- Holds motor, rear rotor bearing and brake of a robot joint, and fixes the joint in its link. 600 a year.
- Datum: the face toward the gear, z toward the brake.
- At z = 0: a 95.5 mm front plate with a pilot 75.07 mm across and 2 mm long. Two M3 screws at 0° and 180° and a 3 mm dowel at 90° join it, on a 90 mm circle.
- The link's seat touches at z = 5 and has a 79.1 mm bore. Twelve M3 screws pass through to it on the same 90 mm circle, at 22.5°, 45° and 67.5° in each quarter.
- Stator: 75 mm across, stack from z = 4.5 to 24.5; winding heads 71 mm outside, 54 mm inside and 6 mm long. Peak torque 2.24 Nm, heat about 16 W.
- Rear bearing 6805 (37 x 7 mm) from z = 26, with a 1 mm wave spring behind it.
- Brake at z = 37, on three M2.5 screws at 28 mm radius: 30°, 150° and 270°.
- The motor's plug, 11 x 5 mm, must pass to the rear at 26.5 mm radius and 90°.

The rotor must run true in the stator, so stator bore, front pilot and bearing seat should share one setting. All three open toward z = 0, which makes this a lathe part; 6061 aluminium also carries the motor's heat to the link.

- The stator is bonded into a 75.05 mm bore against a 1.5 mm shoulder. Over 20 mm of length the peak torque puts only 2,240 / (π × 75 × 20 × 37.5) = 0.013 MPa on the bond.
- The wall round the stator is 2 mm, which is what the 79.1 mm link bore leaves.
- The bearing seat stands forward in a 41 mm boss inside the winding head. The two share the same length, and the casing stays 37 mm long.
- The seat is 8 mm deep: 7 for the bearing, 1 for the spring.
- A 5 mm flange takes the twelve screws, and is tapped for the two closing ones.
- The 5 mm rear wall takes the brake's threads and a 14 x 6 mm window for the plug.

The part in CadQuery (millimetres):

```python
"""Large motor casing. Here z counts from the joint's output face, so the brief's z = 0 lies at z = 48."""

import math
import cadquery as cq

CLEAR = {3: 3.4}
BOND = 0.05
TWELVE = (22.5, 45, 67.5, 112.5, 135, 157.5, 202.5, 225, 247.5, 292.5, 315, 337.5)
CASE_ANGLES = (0, 180)
DOWEL_ANGLE = 90
BRAKE_SCREW_ANGLES = (30, 150, 270)
MOTOR_LEAD_ANGLE = 90
BRAKE_SCREW_R = 28
SPIGOT_L = 2.5

cup_l, output_t = 34, 7.5
flange_d = 95.5
screw, circle, dowel = 3, 90, 3
plate_t, flange_t, rear_t = 3, 5, 5  # thickness of the front plate, of the casing's flange, of the casing's rear wall
casing_d, stator_d = 79, 75
stack_l, winding = 20, 6  # stack length, winding head
overhang = 5.5  # of the magnet ring over the front bearing's boss
bearing_d, bearing_w, seal_w = 37, 7, 4
post = 2.5
window_r, window_l, window_w = 26.5, 14, 6  # in the casing's rear wall, for the motor's plug: radius, length, width

boss_d = bearing_d + 4
gear_l = output_t + cup_l + 1 + SPIGOT_L
face = gear_l + plate_t
seat = face + flange_t
front = gear_l - 1 + seal_w
magnet = front + bearing_w + 3 - overhang
stack_end = magnet + stack_l
winding_room = stator_d - 3
back = stack_end + 1.5
floor = stack_end + winding + 1.5
tail = back + bearing_w + 1
rear = floor + rear_t
bore = stator_d + BOND


def polar(radius, *angles):
    return [(radius * math.cos(math.radians(a)), radius * math.sin(math.radians(a))) for a in angles]


def outline(rows):
    """The corners (radius, z) of a turned section from rows of diameter, z and, where the edge is broken, its chamfer."""
    points, corners = [cq.Vector(row[0] / 2, row[1]) for row in rows], []
    for k, row in enumerate(rows):
        near = (points[k - 1], points[(k + 1) % len(rows)])
        corners += [points[k] + (p - points[k]).normalized() * row[2] for p in near] if len(row) > 2 else [points[k]]
    return [(p.x, p.y) for p in corners]


def holes(spots, z, d, depth):
    """Holes along Z from the height z."""
    return cq.Workplane("XY", origin=(0, 0, z)).pushPoints(spots).circle(d / 2).extrude(depth)


outside = [(flange_d, face, 0.3), (flange_d, seat, 0.3), (casing_d, seat), (casing_d, rear, 0.5)]
inside = [(bore, face, 0.3), (bore, stack_end), (winding_room, stack_end), (winding_room, floor), (boss_d, floor), (boss_d, back),
          (bearing_d + 0.03, back, 0.4), (bearing_d + 0.03, tail), (bearing_d - 4, tail), (bearing_d - 4, rear, 0.3)]

window = (
    cq.Workplane("XY", origin=(0, 0, floor))
    .pushPoints(polar(window_r, MOTOR_LEAD_ANGLE))
    .slot2D(window_l, window_w, MOTOR_LEAD_ANGLE + 90)
    .extrude(rear_t)
)

casing = (
    cq.Workplane("XZ")
    .polyline(outline(outside + inside[::-1]))
    .close()
    .revolve(360, (0, 0, 0), (0, 1, 0))
    .cut(holes(polar(circle / 2, *TWELVE), face, CLEAR[screw], flange_t))
    .cut(holes(polar(circle / 2, *CASE_ANGLES), face, screw, flange_t))
    .cut(holes(polar(circle / 2, DOWEL_ANGLE), face, dowel - 0.02, flange_t))
    .cut(holes(polar(BRAKE_SCREW_R, *BRAKE_SCREW_ANGLES), floor, post, rear_t))
    .cut(window)
)

result = casing
```
